The cutter of a wall-cutting machine rides along a rectangular frame. This is the frame's long member, used at top and bottom.

- The finished frame is 1,590 mm long and 386 mm high over its outside. Its short members have the same section and meet this one at the corners.
- Plastic rollers run on the inner face. Their flanges, 29.2 mm apart, straddle the member.
- Cutting bends each member with up to 110 N m away from the wall, and the carriage's weight adds 40 N m in the frame's plane.
- A line laser with two M4 screws, 40 mm apart, fits on the outer face of either member, centred 384 mm from the middle of its length.
- The rollers roll through wet stone dust all day, and the frame overhangs the machine's wheels.

We need 400 a year.

The rollers leave 29.2 mm between their flanges, so square tube of 28.6 mm runs with 0.6 mm of play. I take stainless 304, because rollers and grit would soon strip a coating from mild steel.

A 1 mm wall keeps the overhang light. Its section modulus is about 944 mm³ either way, so 110 and 40 N m add up to 159 MPa at a corner, against a yield of 205 MPa. The thin tube is strong enough but springy, and the cutter will sag a little at the far end.

Both ends are sawn at 45 degrees. The mitres close the frame's corners without caps and give a long weld. Two 6 mm holes in the outer wall take M4 rivet nuts for the laser, as a 1 mm wall is too thin to tap. They lie on the side where no roller runs.

The part in build123d (millimetres):

```python
"""Rail tube."""

from build123d import *

X, Y, Z = Vector(1, 0, 0), Vector(0, 1, 0), Vector(0, 0, 1)
SQUARE = 28.575
TUBE_WALL = 1.0
TUBE_R = 2
RAIL_L = 1590
RAIL_X = 204
RIVET_NUTS = {4: (6, 10, 4.5, 1), 6: (9, 14, 6.5, 1.5)}  # hole, length, thread, flange
LASER_X, LASER_SCREWS = 588, 40


def at(point, z=Z, x=None):
    """A place: its origin, and where the piece's z and x point."""
    return Location(Plane(point, x_dir=(Y if abs(z.X) > 0.9 else X) if x is None else x, z_dir=z))


def tube_section(wide, high, wall=TUBE_WALL, radius=TUBE_R):
    with BuildSketch() as section:
        RectangleRounded(wide, high, radius)
        RectangleRounded(wide - 2 * wall, high - 2 * wall, radius - wall, mode=Mode.SUBTRACT)
    return section.sketch


def outline(*corners):
    """A polygon; a corner's third number is its radius."""
    with BuildSketch() as shape:
        with BuildLine():
            Polyline(*[corner[:2] for corner in corners], close=True)
        make_face()
        for x, y, *radius in corners:
            if radius:
                fillet(shape.vertices().sort_by_distance((x, y, 0))[0], radius[0])
    return shape.sketch


def mitred(length):
    """A rail tube along z; the frame's outside is toward +x."""
    long, short = length / 2 + 1, length / 2 - SQUARE - 1
    with BuildPart() as tube:
        extrude(tube_section(SQUARE, SQUARE), length / 2, both=True)
        extrude(Plane.XZ * outline((SQUARE / 2 + 1, -long), (SQUARE / 2 + 1, long), (-SQUARE / 2 - 1, short), (-SQUARE / 2 - 1, -short)), SQUARE, both=True, mode=Mode.INTERSECT)
    return tube.part


with BuildPart() as tube:
    add(mitred(RAIL_L))
    with Locations(*[at((SQUARE / 2, 0, LASER_X - RAIL_X + side * LASER_SCREWS / 2), X) for side in (-1, 1)]):
        Hole(RIVET_NUTS[4][0] / 2, 2 * TUBE_WALL)

result = tube.part
```
